A hybrid stepper's rotor has two iron cores, each 14 mm long, with a ring magnet of 33 × 10.7 mm between them. The cores are built from this sheet, 27 to a core; a 28th, with holes right through and no pegs, closes each stack and lies flat against the magnet.

Requirements:
- 200 full steps a turn with a two-phase stator, whose teeth have a 7.2° pitch and gaps 1.45 mm wide
- Stator bore 35.2 mm; the rotor may sit 0.04 mm off centre and must not touch
- Shaft seat 10.52 mm, with a straight knurl whose crests rise to 10.6 mm and bite in the bore, and with a keyway 3 mm wide whose floor is 4.25 mm from the axis
- The cores' teeth must stand half a pitch apart, though both run in the same keyway, and one sheet should serve both
- Sheets must leave the press as firm stacks
- Both cores together pass on 1.3 N m
- 1.62 million sheets a year

With 1.62 million sheets a year, the form comes from a progressive die, in 0.5 mm M400-50A.

Fifty teeth match the 7.2° pitch. Their gaps are half-round, 1.45 mm wide and 0.7 mm deep, which leaves tips of 0.75 mm that widen to the root. At 35.02 mm across there is 0.09 mm of air, and 0.05 mm with the rotor off centre.

A tab 2.98 mm wide runs in the keyway with 0.1 mm free at its end. The nearest tooth gap is centred 1.8° from the tab, a quarter pitch. Turn one core over and its gap lies 1.8° to the other side: the cores are then 3.6°, or half a pitch, apart.

The 10.5 mm bore presses on the seat. Five half-sheared pegs on an 11 mm radius, 0.25 mm high and 2.02 mm across, grip in 2 mm pits of the next sheet.

CAD program (FreeCAD, mm):

```python
"""Rotor lamination."""

import math
import FreeCAD as App
import Part
from FreeCAD import Vector

SHEET = 0.5
ROTOR_TEETH = 50
TOOTH_PITCH = 360 / ROTOR_TEETH
TOOTH_GAP = 1.45
LOCK_D, LOCK_H, LOCK_TIGHT = 2, 0.25, 0.02  # interlocks
ROTOR_D = 35.02
ROTOR_TOOTH_H = 0.7
CORE_BORE = 10.5
TAB_W, TAB_AT = 2.98, 4.35  # each sheet's key, in the shaft's keyway
TOOTH_OFFSET = TOOTH_PITCH / 4  # from the key: the front core is turned over, which sets the cores half a tooth apart
ROTOR_LOCK_R, ROTOR_LOCKS = 11, 5


def turned(point, degrees):
    c, s = math.cos(math.radians(degrees)), math.sin(math.radians(degrees))
    return Vector(point[0] * c - point[1] * s, point[0] * s + point[1] * c, 0)


ROTOR_LOCK_AT = [turned((ROTOR_LOCK_R, 0), 360 * k / ROTOR_LOCKS) for k in range(ROTOR_LOCKS)]
ROTOR_GAP_R = ROTOR_D / 2 - ROTOR_TOOTH_H + TOOTH_GAP / 2


def rotor_outline():
    r, gap_r = ROTOR_D / 2, TOOTH_GAP / 2
    # half the angle that a round gap takes out of the rim
    half = math.degrees(math.acos((r**2 + ROTOR_GAP_R**2 - gap_r**2) / (2 * r * ROTOR_GAP_R)))
    edges = []
    for k in range(ROTOR_TEETH):
        at = TOOTH_OFFSET + k * TOOTH_PITCH
        start, end = turned((r, 0), at - half), turned((r, 0), at + half)
        bottom = turned((ROTOR_GAP_R - gap_r, 0), at)
        tip = turned((r, 0), at + TOOTH_PITCH / 2)
        following = turned((r, 0), at + TOOTH_PITCH - half)
        edges.append(Part.Arc(start, bottom, end).toShape())
        edges.append(Part.Arc(end, tip, following).toShape())
    return Part.Face(Part.Wire(edges))


def bore_outline():
    r, w, corner = CORE_BORE / 2, TAB_W / 2, SHEET / 2
    y = math.sqrt(r**2 - w**2)  # where the tab's sides meet the bore
    m = corner * (1 - math.sqrt(0.5))
    p1 = Vector(w, y, 0)
    p2 = Vector(w, TAB_AT + corner, 0)
    p3 = Vector(w - corner, TAB_AT, 0)
    p4 = Vector(-w + corner, TAB_AT, 0)
    p5 = Vector(-w, TAB_AT + corner, 0)
    p6 = Vector(-w, y, 0)
    edges = [
        Part.LineSegment(p1, p2).toShape(),
        Part.Arc(p2, Vector(w - m, TAB_AT + m, 0), p3).toShape(),
        Part.LineSegment(p3, p4).toShape(),
        Part.Arc(p4, Vector(-w + m, TAB_AT + m, 0), p5).toShape(),
        Part.LineSegment(p5, p6).toShape(),
        Part.Arc(p6, Vector(0, -r, 0), p1).toShape(),
    ]
    return Part.Face(Part.Wire(edges))


up = Vector(0, 0, SHEET)
sheet = rotor_outline().extrude(up).cut(bore_outline().extrude(up))
for at in ROTOR_LOCK_AT:
    sheet = sheet.cut(Part.makeCylinder(LOCK_D / 2, LOCK_H, at))
    sheet = sheet.fuse(Part.makeCylinder((LOCK_D + LOCK_TIGHT) / 2, LOCK_H, at + up))

result = sheet
Part.show(result)
```
